This is the turning column of a welding robot, between its base and its shoulder; 300 a year. Datum: centre of the base reducer's output face, which looks up.

- The output has a 97 mm spigot, 2.5 high, and twelve M5 threads on a 72 circle, reached only from above. A 4 mm dowel stands 5 out of its face on the same circle, 15 degrees from ahead, away from the arm. A cable tube needs a 50 hole there, and room for its flange, 55 across and 2 thick, which lies on the output.
- The shoulder axis is level, 50 ahead and 105 up. Its drive enters from the arm's side: seat 65 from the centre plane, neck 122, twelve M5 on a 132 circle. It reaches 129 inward from that seat and is wired from the far side. Its stator's lead, 4.7 thick, stands out of the neck 15 degrees behind the top and must pass the seat.
- The arm swings past, from 99.5 off the centre plane outward.
- A fixed deck lies 25 below the datum. The 147 mm reducer flange on it needs shielding from spatter.
- Stop pads on the deck, at radius 100 to 116 and 1 to 14 above it, must be met at ±171 degrees: 2.3 kN held, up to 16 kN in a blow.
- The shoulder drive peaks at 380 N m.

The part is a closed box with a level seat below and an upright one at the side. At 300 a year a sand casting in A356, hardened to T6, gives that shape from one pattern and one core, with 6 mm walls and 1.5 degrees of draft.

A hatch over the vertical axis, 88 x 84 clear, lets a driver reach the twelve output screws while the shoulder drive is out, and a large side opening faces the drive's brake and wiring. Both also carry the core. Once in, the drive fills the room from 11 behind the vertical axis forward and covers half of the screws: they are tightened first, and the drive comes out before they are undone.

The floor on the output is 10 thick under the screws. Round it a skirt, 190 outside and 176 inside, covers the reducer's flange and ends 1 above the deck.

The stop lug is 16 thick and 39 high, and grows out of skirt and body. A blow of 16 kN, 13 mm out from the skirt, bends it to 16,000 x 13 / 1,664 = 125 MPa if its full height shares the load. In T6 the casting yields at about 165 MPa, untreated at about 85. The pads meet only its lower end, so that is to be tested. The flat front carries two M6 threads.

The model, in CadQuery:

```python
"""Turret. The origin lies on the vertical axis at the floor, 245 below the brief's datum; x looks ahead, z up, and the arm is on the -y side."""

import math
import cadquery as cq

SHOULDER_AHEAD, SHOULDER_HIGH = 50, 350  # axis 2 from axis 1 and from the floor
DRAFT = 1.5  # degrees, on all castings
WALL = 6  # cast wall
LEAD = 0.5  # lead-in chamfer
SLIP = 0.04  # play of a pilot, on the diameter
NECK_SLIP = 0.12  # play of a motor housing in its casting
PRESS = 0.02
PITCH = {3: 0.5, 5: 0.8, 6: 1}
CLEAR = {5: 5.5}
COUNTERBORE = {6: 11}
COVER, COVER_GAP, COVER_LEDGE, COVER_RIM = 3, 0.4, 10, 12  # flush covers: sheet, play all round, ledge, depth of the cast rim
DOWEL, DOWEL_LONG = 4, 10
DOWEL_ANGLE = 15  # between two screws of an output
MARK, MARK_DEEP = 5, 2  # zero marks: a half-round notch on each side of every joint's seam
REDUCER_HIGH, REDUCER_PCD, REDUCER_COUNT, REDUCER_SCREW = 25, 132, 12, 5  # the reducer of axes 1 and 2
OUT_D, OUT_PCD, OUT_COUNT, OUT_SCREW = 97, 72, 12, 5
PILOT = 2.5
HUB_WALL, HUB_SPOT = 10, 2  # a link's wall on an output, and the depth of the seat of its screws
HUB_HOLE, HUB_SEAT = 50, 84  # cable hole, seat of the screws
TUBE_FLANGE = (2.5, 2)  # width and thickness; it is shut in between link and output
TURRET_LUG, TURRET_LUG_END, TURRET_LUG_LOW = 16, 116, 223
NECK, COLLAR = 122, 164  # motor housing of axis 2
COLLAR_GAP = 1
LEAD_NOTCH = 10
LEAD_ANGLE = 40
BOARD_TURN = 145  # where the joint board stands round axis 2
BASE_R = 95
BASE_HIGH = 204
DECK = 16
TURRET_R, TURRET_LEFT, TURRET_RIGHT, TURRET_EDGE = 84, -62, 80, 11
TURRET_REAR, TURRET_FLOOR, TURRET_CHIN, TURRET_SLOPE = -66, 240, (262, 84), 12
SKIRT_HIGH, SKIRT_BORE, SKIRT_EDGE = 30, 176, 8
SHOULDER_FACE = -65  # where the motor housing seats
HATCH = (104, 100)  # over the screws of axis 1
TURRET_PAD, TURRET_PAD_BLEND, TURRET_PAD_SLOPE = 137, 22, 40  # the flat front: its face, its blend into the round top, and the slope of its sides
TURRET_PAD_SIDE, TURRET_PAD_FACE = [(84, 265), (125, 265), (TURRET_PAD, 285), (TURRET_PAD, 398), (84, 422)], [(-48, 260), (88, 260), (31, 410), (-48, 410)]
TURRET_PLUGS = [(26, 380), (68, 314)]  # screws in the front face
PLUG_FACE = TURRET_PAD - 8
SEAT_HIGH = BASE_HIGH + DECK  # seat of axis 1
OUT_HIGH = SEAT_HIGH + REDUCER_HIGH  # output of axis 1

slope = math.radians(TURRET_SLOPE)
along = cq.Vector(math.cos(slope), 0, math.sin(slope))
HATCH_PLACE = cq.Plane(
    origin=cq.Vector(SHOULDER_AHEAD + 4, 0, SHOULDER_HIGH + TURRET_R - 1.5) - along * (HATCH[0] / 2 + 3),
    xDir=along,
    normal=cq.Vector(-math.sin(slope), 0, math.cos(slope)),
)
TURRET_LID_PLACE = cq.Plane(origin=(0, TURRET_RIGHT, 0), xDir=(-1, 0, 0), normal=(0, 1, 0))


def cover_screws(outline, count, edge=COVER_LEDGE / 2):
    """Countersunk screws evenly round a flush cover, whose face is z = 0."""
    line = outline.outerWire().offset2D(-edge)[0]
    return [(round(p.x, 1), round(p.y, 1)) for p in line.positions([(k + 0.5) / count for k in range(count)])]


def rods(plane, points, d, low, high):
    return cq.Workplane(plane).workplane(offset=low).pushPoints(points).circle(d / 2).extrude(high - low)


def prism(outline, plane, low, high, taper=0):
    """An outline of the xy plane, drawn from z = low to z = high of the place."""
    sketch = cq.Sketch().face(outline.outerWire())
    return cq.Workplane(plane).workplane(offset=low).placeSketch(sketch).extrude(high - low, taper=taper)


def polygon(points):
    return cq.Face.makeFromWires(cq.Wire.makePolygon([cq.Vector(*p) for p in points], close=True))


def inset(outline, by):
    return cq.Face.makeFromWires(outline.outerWire().offset2D(-by)[0])


def drafted(outline, left, right):
    """A side outline drawn both ways from the parting plane y = 0."""
    return prism(outline, "XZ", 0, -left, DRAFT).union(prism(outline, "XZ", 0, -right, DRAFT))


def turret_outline():
    front, top = SHOULDER_AHEAD + TURRET_R, SHOULDER_HIGH + TURRET_R
    rear_top = top - (SHOULDER_AHEAD - TURRET_REAR) * math.tan(math.radians(TURRET_SLOPE))
    corners = [
        cq.Vector(SHOULDER_AHEAD, top),
        cq.Vector(TURRET_REAR, rear_top),
        cq.Vector(TURRET_REAR, TURRET_FLOOR),
        cq.Vector(TURRET_CHIN[1], TURRET_FLOOR),
        cq.Vector(front, TURRET_CHIN[0]),
        cq.Vector(front, SHOULDER_HIGH),
    ]
    lines = [cq.Edge.makeLine(a, b) for a, b in zip(corners, corners[1:])]
    middle = cq.Vector(SHOULDER_AHEAD + TURRET_R * math.sqrt(0.5), SHOULDER_HIGH + TURRET_R * math.sqrt(0.5))
    arc = cq.Edge.makeThreePointArc(corners[-1], middle, corners[0])
    face = cq.Face.makeFromWires(cq.Wire.combine([lines[-1], *lines[:-1], arc])[0])
    return face.fillet2D(20, [v for v in face.Vertices() if abs(v.Y - SHOULDER_HIGH) > 1])


def pad_outline():
    face = polygon(TURRET_PAD_SIDE)
    return face.fillet2D(TURRET_PAD_BLEND, [v for v in face.Vertices() if v.X > TURRET_PAD - 1])


def turret_pad():
    pad = (
        drafted(pad_outline(), TURRET_LEFT + 1, TURRET_RIGHT - 1)
        .faces("<Y or >Y")
        .edges()
        .filter(lambda edge: edge.Center().z > TURRET_PAD_SIDE[0][1] + 3)
        .fillet(TURRET_EDGE - 1)
    )
    deep = TURRET_PAD - SHOULDER_AHEAD
    sides = (
        cq.Workplane("YZ", origin=(SHOULDER_AHEAD, 0, 0))
        .polyline(TURRET_PAD_FACE)
        .close()
        .offset2D(deep * math.tan(math.radians(TURRET_PAD_SLOPE)), "intersection")
        .extrude(deep + 1, taper=TURRET_PAD_SLOPE)
    )
    return pad.intersect(sides)


def lid_outline(outline, by, corner=16):
    """A side cover inside an outline, with corners that a cutter can follow."""
    return inset(inset(outline, by + corner), -corner)


def mirrored(outline):
    """A side outline as seen from the right."""
    return outline.mirror("YZ")


TURRET_OUTLINE = turret_outline()
TURRET_LID = mirrored(lid_outline(TURRET_OUTLINE, TURRET_EDGE + 4))
TURRET_LID_SCREWS = [  # evenly round the lid, as seen from the right
    (-74.9, 260),
    (-4.8, 260),
    (46, 284),
    (46, 354.1),
    (12.9, 400.2),
    (-55.8, 413.7),
    (-109.3, 374),
    (-114, 304.6),
]
hatch_sheet = cq.Face.makePlane(length=HATCH[1], width=HATCH[0])
HATCH_COVER = hatch_sheet.fillet2D(22, hatch_sheet.Vertices())
HATCH_SCREWS = cover_screws(HATCH_COVER, 6)


def turret_body():
    skirt_low = SEAT_HIGH + COLLAR_GAP
    top = skirt_low + SKIRT_HIGH
    lug = polygon([(BASE_R - WALL, TURRET_LUG_LOW), (TURRET_LUG_END, TURRET_LUG_LOW), (TURRET_LUG_END, TURRET_CHIN[0]), (BASE_R - WALL, TURRET_CHIN[0])])
    lug = lug.fillet2D(3, lug.Vertices())
    collar = (
        cq.Workplane("XZ", origin=(SHOULDER_AHEAD, -30, SHOULDER_HIGH))
        .circle((COLLAR - 1) / 2)
        .extrude(-SHOULDER_FACE - 30, taper=DRAFT)
    )
    skirt = (
        cq.Workplane("XZ")
        .polyline([(0, skirt_low), (BASE_R, skirt_low), (BASE_R, top - SKIRT_EDGE), (BASE_R - SKIRT_EDGE, top), (0, top + SKIRT_EDGE)])
        .close()
        .revolve(360, (0, 0, 0), (0, 1, 0))
    )
    return (
        drafted(TURRET_OUTLINE, TURRET_LEFT, TURRET_RIGHT)
        .faces("<Y or >Y")
        .edges()
        .fillet(TURRET_EDGE)
        .union(turret_pad())
        .union(drafted(lug, -TURRET_LUG / 2, TURRET_LUG / 2))
        .union(collar)
        .union(skirt)
    )


def turret_room():
    floor = OUT_HIGH + HUB_WALL + HUB_SPOT
    return (
        drafted(inset(TURRET_OUTLINE, WALL), SHOULDER_FACE + 14, TURRET_RIGHT - COVER_RIM)
        .faces("<Y or >Y")
        .edges()
        .fillet(WALL)
        .union(drafted(inset(pad_outline(), WALL + 1), TURRET_PAD_FACE[0][0] + WALL, TURRET_PAD_FACE[2][0]))
        .cut(cq.Workplane("XY").box(400, 400, floor, centered=(True, True, False)))
        .cut(cq.Workplane(HATCH_PLACE).workplane(offset=-COVER_RIM).rect(HATCH[0] + 20, 200).extrude(COVER_RIM + 20))
        .cut(rods("YZ", TURRET_PLUGS, 22, PLUG_FACE - 13, PLUG_FACE))
        .union(prism(inset(TURRET_LID, COVER_LEDGE), TURRET_LID_PLACE, -COVER_RIM - 2, 1))
        .union(prism(inset(HATCH_COVER, COVER_LEDGE - 2), HATCH_PLACE, -COVER_RIM - 8, 5))
    )


def output_hub(body):
    """A link's seat on a hollow reducer: pilot, seat of the cable tube, screws with their spot face, dowel."""
    pilot_r, tube_r = (OUT_D + SLIP) / 2, HUB_HOLE / 2 + TUBE_FLANGE[0] + 0.1
    bores = (
        cq.Workplane("XZ")
        .polyline([
            (0, SEAT_HIGH),
            (SKIRT_BORE / 2, SEAT_HIGH),
            (SKIRT_BORE / 2, OUT_HIGH - PILOT),
            (pilot_r + LEAD, OUT_HIGH - PILOT),
            (pilot_r, OUT_HIGH - PILOT + LEAD),
            (pilot_r, OUT_HIGH),
            (tube_r, OUT_HIGH),
            (tube_r, OUT_HIGH + TUBE_FLANGE[1]),
            (HUB_HOLE / 2, OUT_HIGH + TUBE_FLANGE[1]),
            (HUB_HOLE / 2, OUT_HIGH + HUB_WALL),
            (HUB_SEAT / 2, OUT_HIGH + HUB_WALL),
            (HUB_SEAT / 2, OUT_HIGH + HUB_WALL + HUB_SPOT + 3),
            (0, OUT_HIGH + HUB_WALL + HUB_SPOT + 3),
        ])
        .close()
        .revolve(360, (0, 0, 0), (0, 1, 0))
    )
    screws = (
        cq.Workplane("XY", origin=(0, 0, OUT_HIGH))
        .polarArray(OUT_PCD / 2, 0, 360, OUT_COUNT)
        .circle(CLEAR[OUT_SCREW] / 2)
        .extrude(HUB_WALL)
    )
    angle = math.radians(DOWEL_ANGLE)
    dowel = (OUT_PCD / 2 * math.cos(angle), OUT_PCD / 2 * math.sin(angle))
    mark_high = SEAT_HIGH + COLLAR_GAP
    return (
        body.cut(bores)
        .cut(screws)
        .cut(rods("XY", [dowel], DOWEL + PRESS, OUT_HIGH, OUT_HIGH + DOWEL_LONG / 2 + 2))
        .cut(rods("XY", [(0, BASE_R)], MARK, mark_high - 1, mark_high + MARK_DEEP))
    )


def drive_seat(body, depth):
    """The bore for a motor housing, with a notch that lets the stator's lead pass, and the threads of the flange, which go through the turret's wall."""
    neck_r = (NECK + NECK_SLIP) / 2
    neck = (
        cq.Workplane("XY", origin=(SHOULDER_AHEAD, 0, SHOULDER_HIGH))
        .polyline([
            (0, SHOULDER_FACE),
            (neck_r + LEAD, SHOULDER_FACE),
            (neck_r, SHOULDER_FACE + LEAD),
            (neck_r, SHOULDER_FACE + depth),
            (0, SHOULDER_FACE + depth),
        ])
        .close()
        .revolve(360, (0, 0, 0), (0, 1, 0))
    )
    face = cq.Plane(origin=(SHOULDER_AHEAD, SHOULDER_FACE, SHOULDER_HIGH), xDir=(1, 0, 0), normal=(0, -1, 0))
    angle = math.radians(BOARD_TURN - LEAD_ANGLE)
    notch = (NECK / 2 * math.cos(angle), NECK / 2 * math.sin(angle))
    length, grip = 32, 18
    threads = (
        cq.Workplane(face)
        .polarArray(REDUCER_PCD / 2, 0, 360, REDUCER_COUNT)
        .circle(REDUCER_SCREW / 2)
        .extrude(grip - length - 4 * PITCH[REDUCER_SCREW])
    )
    return body.cut(neck).cut(rods(face, [notch], LEAD_NOTCH, -depth, 0)).cut(threads)


def cover_seat(body, outline, screws, plane):
    """The recess of a flush cover, with its threads."""
    recess = prism(inset(outline, -COVER_GAP), plane, -COVER, 3)
    return body.cut(recess).cut(rods(plane, screws, 3, -8 - 4 * PITCH[3], -COVER))


turret = turret_body().cut(turret_room())
turret = output_hub(turret)
turret = drive_seat(turret, 20)
turret = cover_seat(turret, TURRET_LID, TURRET_LID_SCREWS, TURRET_LID_PLACE)
turret = cover_seat(turret, HATCH_COVER, HATCH_SCREWS, HATCH_PLACE)
turret = turret.cut(rods("YZ", TURRET_PLUGS, COUNTERBORE[6], PLUG_FACE, PLUG_FACE + 12))
turret = turret.cut(rods("YZ", TURRET_PLUGS, 6, PLUG_FACE - 10 - 4 * PITCH[6], PLUG_FACE))

result = turret
```
